Design the load-bearing plate in the foot of a 58 kg walking robot that may carry 6 kg more. The datum is the point below the ankle axis: x sideways, y to the back.

Above it stands the ankle bracket, whose base reaches from y = −76 to 13. Four M5 screws come down through 9 mm of bracket at x = ±12, y = −54 and −9; they are 16 long and must not reach the sole. Two plastic shoe covers also lie on top. Eight M3 screws hold them from below, at x = ±30, y = −110, −40, −4 and 66, and their heads must not stand out. Two rubber soles are glued underneath.

The plate has to fit inside the covers: corners at x = ±55.8, y = −147.8 and x = ±48.8, y = 101.8, with radii of about 44 and 38. The worst load is the whole weight, 628 N, on the heel's edge at y = 103, and twice that in a hard landing. Floors may be wet. 200 a year.

A flat plate does this job, so I cut it by laser from 8 mm 6061-T6, then drill and tap it. The bare alloy stands up to wet floors. It is about 248 by 108 mm and clears the covers by 0.6 mm.

Two windows, 40 mm wide, take out weight ahead of and behind the bracket. The weakest section is at the rear window's front corners, y = 25, where 62 mm of width is left. There 628 N × 78 mm = 49 N m on 660 mm³ gives 74 MPa, and 148 in a hard landing, against a yield of about 275. At 6 mm thick the landing would give 264 MPa and leave almost no reserve.

The M5 holes are tapped through. The screws enter 7 mm and end 1 mm short of the sole. Counterbores 5 mm deep sink the M3 heads and leave 3 mm under them.

The part in OpenSCAD (millimetres):

```openscad
// Foot plate. The origin lies on the ankle axis, 78 above the plate's upper face; z points up.

$fn = 96;
eps = 0.01;

ANKLE_HEIGHT = 98;
COVER_WALL = 2.2;
SOLE = 12;
FOOT_PLATE = 8;
FOOT_PLAN = [[-58, -150, 46], [58, -150, 46], [51, 104, 40], [-51, 104, 40]];
FOOT_SCREWS = [for (x = [-12, 12], y = [-54, -9]) [x, y]];
FOOT_COVER_SCREWS = [for (x = [-30, 30], y = [-110, -40, -4, 66]) [x, y]];

function unit(v) = v / norm(v);

// The arc that rounds corner p between its neighbours, counterclockwise.
function corner_arc(before, p, after, radius) =
    let (
        a = unit(before - p),
        b = unit(after - p),
        half = acos(a * b) / 2,
        centre = p + unit(a + b) * radius / sin(half),
        first = p + a * radius / tan(half) - centre,
        start = atan2(first.y, first.x),
        sweep = 180 - 2 * half,
        steps = ceil($fn * sweep / 360)
    )
    [for (i = [0 : steps]) centre + radius * [cos(start + sweep * i / steps), sin(start + sweep * i / steps)]];

// A face through convex corners [x, y, radius], counterclockwise.
module outline(corners) {
    n = len(corners);
    xy = [for (c = corners) [c[0], c[1]]];
    polygon([for (i = [0 : n - 1])
        each corner_arc(xy[(i + n - 1) % n], xy[i], xy[(i + 1) % n], corners[i][2])]);
}

PLATE_BOTTOM = SOLE - ANKLE_HEIGHT;
PLATE_TOP = PLATE_BOTTOM + FOOT_PLATE;

// The foot's outline, set in at the sides, heel and toe.
function foot_plan(inset) =
    [for (c = FOOT_PLAN) [c[0] - sign(c[0]) * inset, c[1] - sign(c[1]) * inset, c[2] - 0.8 * inset]];

FOOT_WINDOWS = [
    [[-20, -132, 8], [20, -132, 8], [20, -86, 8], [-20, -86, 8]],
    [[-20, 20, 8], [20, 20, 8], [20, 84, 8], [-20, 84, 8]]
];

module foot_plate_cuts() {
    // M5 threads, right through
    for (p = FOOT_SCREWS)
        translate([p.x, p.y, PLATE_BOTTOM - 1])
            cylinder(d = 5, h = FOOT_PLATE + 2);

    // Cover screws, with pockets for their heads from below
    for (p = FOOT_COVER_SCREWS)
        translate([p.x, p.y, PLATE_BOTTOM - eps]) {
            cylinder(d = 3.4, h = FOOT_PLATE + 0.5 + eps);
            cylinder(d = 6.2, h = FOOT_PLATE - 3 + eps);
        }
}

module foot_blank() {
    translate([0, 0, PLATE_BOTTOM])
        linear_extrude(height = FOOT_PLATE)
            difference() {
                outline(foot_plan(COVER_WALL + 0.6), $fn = 256);
                for (w = FOOT_WINDOWS)
                    outline(w);
            }
}

module foot_plate() {
    difference() {
        foot_blank();
        foot_plate_cuts();
    }
}

foot_plate();
```
